Design the seal between a service hatch and its lid, on the sloping rear panel of an outdoor snow plow robot. Electronics and batteries lie below, so melt water running down the slope must stay out.

Datum is the edge of the hatch opening, which is 201 mm up the slope by 360 mm across, with 10 mm corner radii. The panel is flat, painted steel sheet. The closed lid lies 4.5 mm above it and overlaps the opening by 25 mm at the top and 18 mm at the other three edges. The hinge's leaf lies on the panel and starts 12 mm above the opening.

One quarter-turn latch near the lower edge pulls the lid shut by hand, so the seal must be soft. It works down to −10 °C. One is needed a year.

With a single latch the lid cannot press hard, which calls for soft closed foam rather than solid rubber. EPDM foam stays flexible in frost.

A standard 6.35 mm sheet is squeezed to the 4.5 mm gap, which is (6.35 − 4.5) / 6.35 = 29 %. That takes up some waviness in the sheet metal without lifting the lid.

The seal is a frame 9 mm wide. It starts 1 mm outside the opening, so it does not hang over the edge and get torn by a battery. It ends 10 mm out, 2 mm short of the hinge leaf and well under the lid on all sides.

It is cut by laser in one piece, 221 × 380 mm outside. Strips would leave butt joints at the corners, where water running down the slope collects. It is glued to the panel.

CAD program (CadQuery, mm):

```python
"""Lid seal. Soft EPDM foam; the lid squeezes it by 29 %

The origin is on the panel's lower edge, 60 mm below the opening, at the robot's centre line.
x runs down the slope, y to the robot's right, and z out of the panel from its face.
"""

import cadquery as cq

HATCH_X, HATCH_Y, HATCH_R = (-261, -60), (-210, 150), 10
SEAL_T, SEAL_W = 6.35, 9  # 1/4 inch foam


def block(xs, ys, radius, grow=0):
    """A rounded rectangle between two x and two y, as thick as the seal."""
    return (
        cq.Workplane("XY", origin=(sum(xs) / 2, sum(ys) / 2, 0))
        .rect(xs[1] - xs[0] + 2 * grow, ys[1] - ys[0] + 2 * grow)
        .extrude(SEAL_T)
        .edges("|Z")
        .fillet(radius + grow)
    )


seal = block(HATCH_X, HATCH_Y, HATCH_R, SEAL_W + 1).cut(block(HATCH_X, HATCH_Y, HATCH_R, 1))

result = seal
```
